A toy has an open flywheel between two decks. This part keeps hands and furniture off the rim at one side; a second one serves the opposite side.

- Datum: flywheel axis, z = 0 on the lower deck's top, x outward (mm).
- Flywheel: radius 39.3, from z 2.1 to 13.1, at 5,600 rpm. It must stay visible.
- Lower deck: two 3.6 bores at (28.3, ±35.3), from z −3 up to 0.8.
- Upper deck: 3.6 bores on the same axes, from z 16.0 to 19.8, with 0.55 lead-ins that open them to 4.7 at the lower end. The decks are brought together with both guards already standing in the lower one.
- Nothing may stand beyond x = 50.
- A fall on the side puts 86 N on the middle of the guard.
- Indoors, 5 to 40 °C. Quantity: 600,000 a year.

Rods protect the rim and leave it in view. Two 4 mm arcs, centred at z 3 and 12.3, cover the rim's lower and upper edges and pass 2 mm outside it. Two uprights tie them together, and 4.2 mm posts stand at the ends.

The round pegs can turn in their bores, so each arc takes 43 N as an arch hinged at its ends, 70.6 mm wide and 15 mm high, with a thrust of 0.885 × 43 = 38 N. The moment at its middle is 43 × (70.6/4 − 0.885 × 15) = 188 N mm, or 30 MPa, and the thrust adds about 3 MPa. ABS yields at about 45 MPa, so 33 MPa leaves a margin. Arcs of 3.4 mm would see about 53 MPa and be too weak for the fall, by some 8 MPa. The lower arc's underside, at z 1, stays 0.2 mm clear of the lower deck, which reaches z 0.8 round its bores. The fall still needs a test.

Pegs on the posts enter both decks, so no fastener is needed. The lower pegs have only 0.15 mm of play, which keeps the guard upright during assembly. The upper ones have 0.2 mm and a long 0.55 mm lead-in to find their bores.

It is moulded in ABS and drawn along x, with the parting through the middle of every rod. Front and rear are symmetrical, so the same piece fits either side.

The model, in CadQuery:

```python
"""Side guard. The right guard; origin on the flywheel's axis, level with the lower deck's top.

Z_LOWER, Z_UPPER and GUARD_LEVELS count from the toy's lowest point; the model takes Z_LOWER off them.
"""

import math
import cadquery as cq

PEG_PLAY = 0.2
LEAD = 0.3  # lead-in chamfers
Z_LOWER = 43.7  # top of the lower deck
Z_UPPER = 61.2  # top of the upper deck
LUG_BORE = 3.6
LUG_DOWN = 1.5
GUARD_X, GUARD_Y = 28.3, 35.3
LOWER_RIM = 3
LOWER_LUG_H = 3.8
GUARD_ROD_D, GUARD_POST_D = 4, 4.2
GUARD_REACH = 43.3
GUARD_LEVELS = (46.7, 56)
UPRIGHT_Y = 12
GUARD_PEG_L = 3.7
GUARD_FOOT_PLAY, GUARD_LEAD = 0.15, 0.55  # a guard leans 1 mm at most while the decks are joined
SIDES = (-1, 1)

low, high = (z - Z_LOWER for z in GUARD_LEVELS)
foot, top = LOWER_LUG_H - LOWER_RIM, Z_UPPER - LUG_DOWN - PEG_PLAY - Z_LOWER

# the rods' arc runs from post to post through (GUARD_REACH, 0)
arc_r = ((GUARD_REACH - GUARD_X) ** 2 + GUARD_Y**2) / (2 * (GUARD_REACH - GUARD_X))
arc_center_x = GUARD_REACH - arc_r
half_angle = math.degrees(math.atan2(GUARD_Y, GUARD_X - arc_center_x))
upright_x = arc_center_x + math.sqrt(arc_r**2 - UPRIGHT_Y**2)

bent_rod = (
    cq.Workplane("XZ")
    .moveTo(arc_r, 0)
    .circle(GUARD_ROD_D / 2)
    .revolve(2 * half_angle, (0, 0), (0, 1))
    .rotate((0, 0, 0), (0, 0, 1), -half_angle)
    .translate((arc_center_x, 0, 0))
)

upright = (
    cq.Workplane("XY")
    .circle(GUARD_ROD_D / 2 - 0.1)
    .extrude(high - low)
    .rotate((0, 0, 0), (0, 0, 1), 90)
)

# a post with a straight peg on each end, each with a lead-in
post = (
    cq.Workplane("XY", origin=(0, 0, foot))
    .circle(GUARD_POST_D / 2)
    .extrude(top - foot)
    .faces(">Z")
    .workplane()
    .circle((LUG_BORE - PEG_PLAY) / 2)
    .extrude(GUARD_PEG_L)
    .faces(">Z")
    .edges()
    .chamfer(GUARD_LEAD)
    .faces("<Z")
    .workplane()
    .circle((LUG_BORE - GUARD_FOOT_PLAY) / 2)
    .extrude(GUARD_PEG_L)
    .faces("<Z")
    .edges()
    .chamfer(LEAD)
    .rotate((0, 0, 0), (0, 0, 1), 180)
)

guard = bent_rod.translate((0, 0, low)).union(bent_rod.translate((0, 0, high)))
for side in SIDES:
    guard = guard.union(upright.translate((upright_x, side * UPRIGHT_Y, low)))
for side in SIDES:
    guard = guard.union(post.translate((GUARD_X, side * GUARD_Y, 0)))

result = guard
```
